- Job: the body of a corn-buttering tool, shaped as a life-size cupped right hand. Ears 35 to 50 mm thick, at 100 °C, slide across its palm.
- Datum: the handle's axis at the flat wrist face; x toward the thumb, z toward the fingers, palm facing −y.
- Handle, below: a flat shoulder 46 mm across at z = 0, with a square peg 24 mm wide tapering to 14 mm over 16 mm, corners cut 2 mm.
- Butter: a block 63.5 × 23 × 31.75 mm, long side across the palm, on a plate 63.4 × 24.4 × 2.6 mm with 6 mm spikes. The seat's mouth is centred at (1, 2, 121.5) and leans 4° toward the fingers and 4° toward the thumb. The plate's back lies 20 mm below the mouth.
- Loads: 100 N on the plate or the seat's end; 35 N upward at a fingertip.
- Room: 220 mm above the wrist face, 125 × 125 mm across. Mass up to 260 g.
- Washed by hand; 100 a year.

Curled fingers and an opposed thumb lock any simple mould, and 100 a year pays for no complex one. The hand is therefore printed in ABS filament, upright on its wrist face. ABS bears 80 °C; a boiling ear brings the skin to about 78 °C. Bare, its layer lines would hold butter, and fat can crack ABS under load. So the ABS is a food-contact grade, and once the plate is glued in, clear food-contact epoxy rated for 100 °C coats the skin and the pocket's walls and fills the seam round the plate.

The pocket is 64 × 25 mm and 20 mm deep. It clears the plate by 0.3 mm a side, and its walls take the butter's rubbing.

The socket follows the peg with 0.3 mm a side for glue. It is 17 mm deep, so the shoulder seats first. A boss and four ribs carry the 12 N·m out to the wrist's skin.

Palm, fingers and thumb are hollow to save mass. No one can reach in to remove supports, so each hollow closes in a ridge or a pointed roof. If the little finger alone takes the 35 N, its knuckle sees about 7 MPa, against 18 MPa across cold layers; hot, it needs a test.

CAD program (FreeCAD, mm):

```python
"""Hand."""

import math
import FreeCAD as App
import Part
from FreeCAD import Vector

GLUE_GAP = 0.3  # a side, round peg and plate: more than the printer's 0.25
WALL, FLOOR = 2.5, 4  # six beads round the hollows; solid floors at the wrist and over the socket
EDGE_BREAK = 0.4
PEG_ROOT, PEG_TIP, PEG_LENGTH, PEG_CORNER = 24, 14, 16, 2
SOCKET_DEPTH = PEG_LENGTH + 1  # the shoulder seats before the peg bottoms
BOSS_HEIGHT = SOCKET_DEPTH + FLOOR  # round the socket
POCKET_LENGTH, POCKET_WIDTH = 64, 25  # US butter stick, 31.75 square: two lengths of 23 cut off it lie side by side
POCKET_MOUTH = (1, 2, 121.5)  # its centre
POCKET_TILT, POCKET_TURN = 4, 4  # degrees toward the fingers and toward the thumb, as the palm slopes
POCKET_DEPTH = 20  # the spikes end 11 under the rim on which the cob rides
PALM = [
    # z, left, right, front, back, y of the left edge, y of the right edge, fullness
    (0, -31, 32, -26, 28, 1, 3, 2.3),
    (16, -31, 31, -25, 27, 2, 5, 2.3),
    (31, -33, 30, -23, 27, 5, 7, 2.3),
    (44, -33, 34, -22, 27, 4, 9, 2.4),
    (58, -38, 45, -22, 28, 0, 8, 2.5),
    (75, -43, 45, -21, 30, 0, 7, 2.5),
    (92, -43, 45, -11, 31, 5, 9, 2.6),
    (108, -42, 45, -1, 32, 10, 13, 2.9),
    (123, -41, 45, 3, 33, 11, 17, 3.1),
    (137, -39, 45, 4, 33, 13, 19, 3.3),
    (156, -36, 46, 4, 29, 7, 15, 3.2),
]
PALM_EASE = 13  # each row rounds into the next over this height
PALM_PADS = [
    # soft mounds: x, z, half-width, half-height, rise
    (-24, 73, 17, 23, 4),  # along the little finger's edge
    (-12, 53, 15, 10, 2),  # heel
    (18, 54, 15, 12, 3),  # foot of the thumb's ball
    (12, 87, 10, 12, 2),  # top of the thumb's ball
    (37, 101, 12, 12, 7),  # web
    (32, 132, 11, 12, 2),  # under the index finger
    (-30, 134, 12, 11, 2.5),  # under the little finger
    (-14, 43, 18, 3.5, -0.8),  # the wrist's crease, under the heel
]
KNUCKLE_Z, KNUCKLE = 131, (9, 10, 2.5)  # a mound behind each finger
WRIST_BONE = (-26, 32, 8, 7, 2)  # a mound on the back, on the little finger's side
HOLLOW = [  # rows as for the palm; it closes in a ridge under the pocket, and needs no supports
    (FLOOR, -28, 29, -23, 25, 1, 3, 2.3),
    (16, -28, 28, -22, 24, 2, 5, 2.3),
    (31, -30, 27.5, -20, 24.5, 5, 7, 2.3),
    (44, -31, 31.5, -19.5, 24.5, 3, 8, 2.5),
    (58, -33, 39.5, -21, 25.5, -1, 5, 2.8),
    (75, -37, 42.5, -18.5, 27, -1, 1, 3),
    (86, -39, 42, -12, 26, 3, 4, 3.3),
    (106, -39, 42, 6.9, 7.1, 6, 7, 2.6),
]
BACK_HOLLOW = [  # over that roof, in the back of the hand
    (88, -12, 22, 27.9, 28.1, 27, 27, 2.6),
    (99, -30, 38, 17, 28.5, 19, 20, 2.6),
    (105.5, -29, 37, 22.9, 23.1, 19, 20, 2.6),
]
THUMB_BLEND_R = 20
FOLD_R, LIFE_LINE_R, FOLD_DEPTH = 1.5, 6, 0.4
SKIN_FOLDS = [  # the radius of each fold, and x, z along it
    (FOLD_R, [(23, 98), (28, 101), (34, 103), (41, 103)]),  # two in the thumb's web
    (FOLD_R, [(25, 96), (29, 99), (34, 100), (40, 100)]),
    (FOLD_R, [(-32, 109), (-36, 108), (-39, 106.5), (-42, 104)]),  # from the pocket round both edges of the palm
    (FOLD_R, [(34, 108), (37, 108), (40, 108), (43, 107.5)]),
    (LIFE_LINE_R, [(13, 103), (8, 98), (4, 92), (1, 84), (-1, 76), (-1, 67), (1, 58), (7, 50)]),  # round the thumb's ball
]
FINGERS = {
    "little": [(-30, 15, 121, 17, 21), (-29, 10, 140, 19, 16), (-26, 3, 167, 18, 15), (-23, -22, 178, 15, 13), (-22, -51, 176, 14, 10)],
    "ring": [(-8, 20, 121, 19, 19), (-8, 18, 143, 22, 20), (-8, 12, 169, 23, 19), (-6, -22, 179, 17, 15), (-7, -55, 176, 16, 11)],
    "middle": [(11, 21, 121, 19, 19), (11, 19, 143, 23, 21), (13, 14, 170, 23, 21), (13, -20, 179, 19, 17), (10, -53, 174, 19, 13)],
    "index": [(33, 19, 121, 19, 19), (33, 18, 141, 23, 21), (34, 12, 166, 23, 20), (33, -17, 176, 18, 14), (26, -52, 172, 17, 11)],
}
THUMB = [(4, 7, 56, 31, 29), (11, -2, 66, 48, 47), (28, -11, 76, 46, 50), (42, -36, 85, 24, 28), (46, -62, 105, 20, 18), (39, -74, 132, 16, 10)]
FINGER_SWELLS, THUMB_SWELLS = (0, 0.5, 1, 1.5), (0, 0, 0, 1.5, 2.5)  # flesh on the palm side of each bone
CREASE_DEPTH, CREASE_REACH = 1.2, 3  # inside each digit's last two joints
FINGER_TIP, THUMB_TIP = 9, 10  # length of the rounded end
FINGER_ROLL, THUMB_ROLL = 8, 20  # degrees by which the nails turn toward +x
DIGIT_FULLNESS = 2.1
FINGER_HOLLOW, THUMB_HOLLOW = (0.95, 3.55), (1.5, 3.7)  # from and to, counted in joints
DIGIT_ROOF_ANGLE = 40  # from upright
JOINT_EASE, JOINT_FAN = 0.4, 0.55  # in widths: how far a knuckle's rounding and the turning of its sections reach
NAILS = {"little": (9, 10.5, 1.5), "ring": (10, 12, 1), "middle": (11, 12, 1), "index": (11, 12, 1), "thumb": (12, 18, 1.5)}
NAIL_SUNK, NAIL_PROUD = 0.8, 0.8  # under the skin at the cuticle, over it at the free edge
NAIL_FULLNESS = 2.3
BLEND_BACK, BLEND_FRONT, BLEND_PAST_ROOT = 32, 10, 4  # heights of the blend, and where it ends
ROOT_CREASE = 0.15  # share of a finger's radius by which the palm dives into it at the front
VALLEY_WIDTH, VALLEY_LEAST = 1.8, 3  # the floor between two fingers, and its least thickness
VALLEY_END = 3.6  # it runs out between the pads, counted in joints
PALM_SECTIONS, DIGIT_SECTIONS, VALLEY_SECTIONS, HOLLOW_SECTIONS = 50, 42, 20, 32


class Plane:
    """A section's plane: its origin, its x and y, and its normal z."""

    def __init__(self, origin, x_dir, z_dir):
        self.origin = origin
        self.x_dir = Vector(x_dir).normalize()
        self.z_dir = Vector(z_dir).normalize()
        self.y_dir = self.z_dir.cross(self.x_dir)

    def point(self, x, y):
        return self.origin + self.x_dir * x + self.y_dir * y


def stretch(stations, s):
    """The number of the stretch between two stations in which s lies."""
    return min(max(sum(station <= s for station in stations) - 1, 0), len(stations) - 2)


def eased(rows, stations, at, reach):
    """The sizes at a place between the rows, with the corner at each row rounded off over reach."""
    mixed = [0] * len(rows[0])
    for step in range(-8, 9):
        s = at + reach * step / 8
        k = stretch(stations, s)
        t = (s - stations[k]) / (stations[k + 1] - stations[k])
        mixed = [m + (a + (b - a) * t) * (9 - abs(step)) / 81 for m, a, b in zip(mixed, rows[k], rows[k + 1])]
    return mixed


def oval_radius(u, v, fullness):
    """1 on an oval of half-axes 1, less inside it and more outside."""
    return (abs(u) ** fullness + abs(v) ** fullness) ** (1 / fullness)


def oval(fullness, count, first=0):
    """Points round an oval of half-axes 1, counted from its back."""
    circle = [(-math.sin(math.tau * k / count), math.cos(math.tau * k / count)) for k in range(first, first + count)]
    return [(u / oval_radius(u, v, fullness), v / oval_radius(u, v, fullness)) for u, v in circle]


def outline(points):
    """A smooth closed line through the points."""
    curve = Part.BSplineCurve()
    curve.interpolate(Points=points, PeriodicFlag=True, Parameters=[float(k) for k in range(len(points) + 1)])
    return Part.Wire([curve.toShape()])


def spline(points):
    """A smooth open line through the points."""
    curve = Part.BSplineCurve()
    curve.interpolate(points)
    return curve.toShape()


def loft(sections, ruled=False):
    """The solid through the sections."""
    return Part.makeLoft(sections, True, ruled, False, 8)


def merged(shape):
    """The shape, with the pieces of each split face and edge joined."""
    unifier = Part.ShapeUpgrade.UnifySameDomain(shape, True, True, True)
    unifier.build()
    return unifier.shape()


def relief(pads, x, z):
    """How far the mounds raise the skin at x, z."""
    return sum(rise * math.exp(-(((x - px) / wide) ** 2) - ((z - pz) / high) ** 2) for px, pz, wide, high, rise in pads)


class Digit:
    """A finger or the thumb: oval sections along its bones, a rounded tip and a nail."""

    def __init__(self, joints, swells, tip, across, nail):
        self.joints, self.swells, self.tip, self.across = joints, swells, tip, across
        self.stations = [0]
        for a, b in zip(joints, joints[1:]):
            self.stations.append(self.stations[-1] + math.dist(a[:3], b[:3]))
        self.length = self.stations[-1]
        self.root = Vector(*joints[1][:3])
        self.nail_width, self.nail_length, setback = nail
        self.cuticle = self.length - setback - self.nail_length

    def shape_at(self, s):
        """The section's plane (its y toward the nail), half-width and half-thickness, s along the bones."""
        girth = eased(self.joints, self.stations, s, 12)[3]
        behind, here, ahead = (eased(self.joints, self.stations, s + k * JOINT_FAN * girth, JOINT_EASE * girth) for k in (-1, 0, 1))
        way = (Vector(*ahead[:3]) - Vector(*behind[:3])).normalize()
        plane = Plane(Vector(*here[:3]), self.across - way * self.across.dot(way), way)
        bone = stretch(self.stations, s)
        t = (s - self.stations[bone]) / (self.stations[bone + 1] - self.stations[bone])
        crease = sum(CREASE_DEPTH * math.exp(-(((s - joint) / CREASE_REACH) ** 2)) for joint in self.stations[-3:-1])
        swell = 4 * t * (1 - t) * self.swells[bone] - crease
        size = math.sqrt(1 - max(1 - (self.length - s) / self.tip, 0) ** 2)
        plane.origin = plane.origin - plane.y_dir * (size * swell / 2)
        return plane, size * (here[3] + swell / 2) / 2, size * (here[4] + swell) / 2

    def section(self, s, grow=0):
        """The oval at s, grown by so much all round."""
        plane, wide, thick = self.shape_at(s)
        return outline([plane.point(-u * (wide + grow), -v * (thick + grow)) for u, v in oval(DIGIT_FULLNESS, 16, first=-2)])

    def on_back(self, s, aside):
        """The point of the skin on the nail's side, that far aside from the middle."""
        plane, wide, thick = self.shape_at(s)
        u = min(max(aside / wide, -0.75), 0.75)
        return plane.point(u * wide, thick * math.sqrt(1 - u * u))

    def at_joint(self, number):
        """shape_at, by the joint's number; fractions lie between the joints."""
        bone, t = int(number), number % 1
        return self.shape_at(self.stations[bone] * (1 - t) + self.stations[bone + 1] * t)

    def skin_toward(self, point):
        """The centre of the lowest bones at the point's height, and the way from there to the skin, toward the point."""
        s = eased([(s,) for s in self.stations[:3]], [joint[2] for joint in self.joints[:3]], point.z, 0)[0]
        plane, wide, thick = self.shape_at(max(s, 0))
        centre = plane.origin + plane.z_dir * ((point.z - plane.origin.z) / plane.z_dir.z)
        way = point - centre
        return centre, way / oval_radius(way.dot(plane.x_dir) / wide, way.dot(plane.y_dir) / thick, DIGIT_FULLNESS)

    def nail_room(self):
        """A cone from the bone out through the nail's rim, so that the nail's wall stands square to the skin."""
        rim = [self.on_back(self.cuticle + (1 + v) * self.nail_length / 2, u * self.nail_width / 2) for v, u in oval(NAIL_FULLNESS, 16)]
        bone = self.shape_at(self.cuticle + 0.7 * self.nail_length)[0]
        rays = [(point - bone.origin) / (point - bone.origin).dot(bone.y_dir) for point in rim]
        return loft([outline([bone.origin + ray * height for ray in rays]) for height in (1, self.nail_width)], ruled=True)

    def nail(self):
        """It follows the finger's end, and rises from under the skin to its free edge."""
        shares = [-0.3 + 1.47 * math.sin(math.radians(angle)) for angle in range(0, 67, 3)]
        layers = loft([self.section(self.cuticle + self.nail_length * t, (NAIL_SUNK + NAIL_PROUD) * max(t, 0) ** 3 - NAIL_SUNK) for t in shares])
        return merged(layers.common(self.nail_room()))

    def solid(self):
        shaft = self.length - self.tip
        along_shaft = [shaft * k / DIGIT_SECTIONS for k in range(DIGIT_SECTIONS)]
        round_tip = [shaft + self.tip * math.sin(math.radians(angle)) for angle in range(0, 90, 12)]
        digit = loft([self.section(s) for s in reversed(along_shaft + round_tip)])
        digit = merged(digit.cut(self.nail_room()))
        return merged(digit.fuse(self.nail()))

    def hollow_section(self, number):
        """An oval one wall inside the skin, cut to a pointed roof from its highest point."""
        plane, wide, thick = self.at_joint(number)
        wide, thick = wide - WALL, thick - WALL
        up = math.atan2(plane.x_dir.z, plane.y_dir.z)
        top = math.atan2(wide * math.sin(up), thick * math.cos(up))
        slopes = [up + math.pi + side * math.radians(DIGIT_ROOF_ANGLE) for side in (-1, 1)]
        first, last = (2 * (math.atan2(math.sin(slope) / wide, math.cos(slope) / thick) - top - math.pi / 2) % math.tau for slope in slopes)
        turns = [top, *(top + first + (last - first) * k / 8 for k in range(9))]
        ridge, *floor = (plane.point(wide * math.sin(turn), thick * math.cos(turn)) for turn in turns)
        return Part.Wire([Part.makeLine(ridge, floor[0]), spline(floor), Part.makeLine(floor[-1], ridge)])

    def hollow(self, first, last):
        """The room inside, from one joint's number to another. It prints without supports."""
        return loft([self.hollow_section(first + (last - first) * k / (HOLLOW_SECTIONS - 1)) for k in range(HOLLOW_SECTIONS)])


finger_across = App.Rotation(Vector(0, 1, 0), FINGER_ROLL).multVec(Vector(1, 0, 0))
thumb_across = App.Rotation(Vector(0, 0, 1), THUMB_ROLL).multVec(Vector(-1, 0, 0))
fingers = [Digit(joints, FINGER_SWELLS, FINGER_TIP, finger_across, NAILS[name]) for name, joints in FINGERS.items()]
thumb = Digit(THUMB, THUMB_SWELLS, THUMB_TIP, thumb_across, NAILS["thumb"])


def closed_on_fingers(point, front):
    """A point of the palm, drawn in to the nearest fingers: smoothly at the back, with a crease at the front."""
    if point.z < min(finger.root.z for finger in fingers) - BLEND_BACK:
        return point
    pulls = []
    for finger in fingers:
        centre, way = finger.skin_toward(point)
        past_root = point.z - finger.root.z
        blend = BLEND_BACK + (BLEND_FRONT - BLEND_BACK) * front
        t = min(max(1 + (past_root - BLEND_PAST_ROOT) / blend, 0), 1)
        sunk = 0.008 * past_root + 0.002 * max(past_root, 0) ** 2 + ROOT_CREASE * front * t
        nearness = math.exp(-(point - centre - way).Length / 1.5)
        pulls.append((nearness, (centre + way * (1 - sunk) - point) * (t * t * (3 - 2 * t))))
    return point + sum((pull * weight for weight, pull in pulls), Vector()) / sum(weight for weight, _ in pulls)


def valley_section(left, right, number):
    """The flesh that joins two fingers, as thick as leaves their valley a floor that can be wiped clean."""
    (a, a_wide, a_thick), (b, b_wide, b_thick) = left.at_joint(number), right.at_joint(number)
    way = (a.z_dir + b.z_dir).normalize()
    across = b.origin - a.origin - way * (b.origin - a.origin).dot(way)
    filled = min((across.Length - VALLEY_WIDTH) / (a_wide + b_wide), 1)
    thickness = math.hypot((a_thick + b_thick) * math.sqrt(1 - filled**2), VALLEY_LEAST * filled**8)
    run_out = min(0.2 + 2.5 * (VALLEY_END - number), 1)
    plane = Plane((a.origin * b_wide + b.origin * a_wide) / (a_wide + b_wide), across, way)
    width, height = 3 * VALLEY_WIDTH, thickness * run_out
    return Part.makePlane(width, height, plane.point(-width / 2, -height / 2), plane.z_dir, plane.x_dir).OuterWire


def palm_oval(row, count):
    """Points round a row of the palm: x, y, and how far each lies toward the back, from -1 to 1."""
    _, left, right, front, back, left_y, right_y, fullness = row
    middle = (front + back) / 2
    for u, v in oval(fullness, count):
        x = (left + right) / 2 + u * (right - left) / 2
        y = middle + v * (back - front) / 2 + u * (right_y - left_y) / 2 + u * u * ((left_y + right_y) / 2 - middle)
        yield x, y, v


def palm_section(z):
    """The outline of wrist and palm at that height, with its mounds and knuckles."""
    bones = [WRIST_BONE, *((finger.root.x, KNUCKLE_Z, *KNUCKLE) for finger in fingers)]
    points = []
    for x, y, v in palm_oval(eased(PALM, [row[0] for row in PALM], z, PALM_EASE), 60):
        at_front, at_back = ((1 - v) / 2) ** 2, ((1 + v) / 2) ** 2
        point = closed_on_fingers(Vector(x, y - relief(PALM_PADS, x, z) * at_front, z), min(max(-1.3 * v, 0), 1))
        points.append(point + Vector(0, relief(bones, x, z) * at_back, 0))
    return outline(points)


def palm_hollow(rows, grow=0):
    """A room through those rows, grown by so much all round."""
    grown = [(z, left - grow, right + grow, front - grow, back + grow, *rest) for z, left, right, front, back, *rest in rows]
    return loft([outline([Vector(x, y, row[0]) for x, y, _ in palm_oval(row, 24)]) for row in grown], ruled=True)


def peg_section(z, gap=0):
    """The peg's square with its corners taken off, z above the shoulder."""
    a = (PEG_ROOT + (PEG_TIP - PEG_ROOT) * z / PEG_LENGTH + 2 * gap) / 2
    b = a - PEG_CORNER - gap * (2 - math.sqrt(2))
    corners = [(a, -b), (a, b), (b, a), (-b, a), (-a, b), (-a, -b), (-b, -a), (b, -a), (a, -b)]
    return Part.makePolygon([Vector(x, y, z) for x, y in corners])


def palm_skin(hand, x, z):
    """The point of the palm's front at x, z, and the skin's normal there."""
    inside = Part.makeLine(Vector(x, -100, z), Vector(x, 100, z)).common(hand)
    point = sorted((vertex.Point for vertex in inside.Vertexes), key=lambda p: p.y)[-2]
    face = min(hand.Faces, key=lambda f: f.distToShape(Part.Vertex(point))[0])
    return point, face.normalAt(*face.Surface.parameter(point)).normalize()


pocket_mouth = App.Placement(
    Vector(*POCKET_MOUTH),
    App.Rotation(Vector(0, 0, 1), POCKET_TURN) * App.Rotation(Vector(1, 0, 0), 90 - POCKET_TILT),
)


def make_hand():
    # Wrist and palm
    palm_top = PALM[-1][0]
    hand = loft([palm_section(palm_top * k / (PALM_SECTIONS - 1)) for k in range(PALM_SECTIONS)])
    # Thumb, blended into the palm all round its ball
    hand = merged(hand.fuse(thumb.solid()))
    palm = max(hand.Faces, key=lambda f: f.Area)
    hand = hand.makeFillet(THUMB_BLEND_R, [e for e in palm.Edges if e.BoundBox.ZMin > 1 and e.BoundBox.ZMax < palm_top - 1])
    # Folds in the palm's front, which run out at both ends
    for radius, fold in SKIN_FOLDS:
        skin = [palm_skin(hand, x, z) for x, z in fold]
        depths = [-FOLD_DEPTH, *[FOLD_DEPTH] * (len(fold) - 2), -FOLD_DEPTH]
        line = spline([point + normal * (radius - depth) for (point, normal), depth in zip(skin, depths)])
        start = line.FirstParameter
        circle = Part.Wire([Part.Circle(line.valueAt(start), line.tangentAt(start), radius).toShape()])
        hand = merged(hand.cut(Part.Wire([line]).makePipeShell([circle], True, False)))
    # Fingers, and the valleys' floors between them
    for finger in fingers:
        hand = merged(hand.fuse(finger.solid()))
    for left, right in zip(fingers, fingers[1:]):
        valley = loft([valley_section(left, right, 1 + (VALLEY_END - 1) * k / (VALLEY_SECTIONS - 1)) for k in range(VALLEY_SECTIONS)])
        hand = merged(hand.fuse(valley))
    # Butter pocket
    pocket = Part.makeBox(POCKET_LENGTH, POCKET_WIDTH, 2 * POCKET_DEPTH, Vector(-POCKET_LENGTH / 2, -POCKET_WIDTH / 2, -POCKET_DEPTH))
    hand = merged(hand.cut(pocket.transformed(pocket_mouth.toMatrix())))
    # Hollows in the digits and the back of the hand; a wall parts the thumb's from the palm's
    thumb_hollow = thumb.hollow(*THUMB_HOLLOW).cut(palm_hollow(HOLLOW, WALL))
    for room in [thumb_hollow, palm_hollow(BACK_HOLLOW), *(finger.hollow(*FINGER_HOLLOW) for finger in fingers)]:
        hand = merged(hand.cut(room))
    # Hollow in wrist and palm
    hollow = palm_hollow(HOLLOW)
    # It leaves a boss round the socket, and four ribs that take the peg's bending out to the wall
    hollow = hollow.cut(loft([peg_section(z, GLUE_GAP + WALL) for z in (0, BOSS_HEIGHT)], ruled=True))
    length = hollow.BoundBox.XLength
    for x, y in ((length, WALL), (WALL, length)):
        hollow = hollow.cut(Part.makeBox(x, y, BOSS_HEIGHT, Vector(-x / 2, -y / 2, 0)))
    hand = merged(hand.cut(merged(hollow)))
    # Socket for the peg
    hand = merged(hand.cut(loft([peg_section(0, GLUE_GAP), peg_section(SOCKET_DEPTH, GLUE_GAP)], ruled=True)))
    bottom = min(hand.Faces, key=lambda f: f.CenterOfMass.z)
    return hand.makeChamfer(EDGE_BREAK, bottom.Edges)


result = make_hand()
Part.show(result)
```
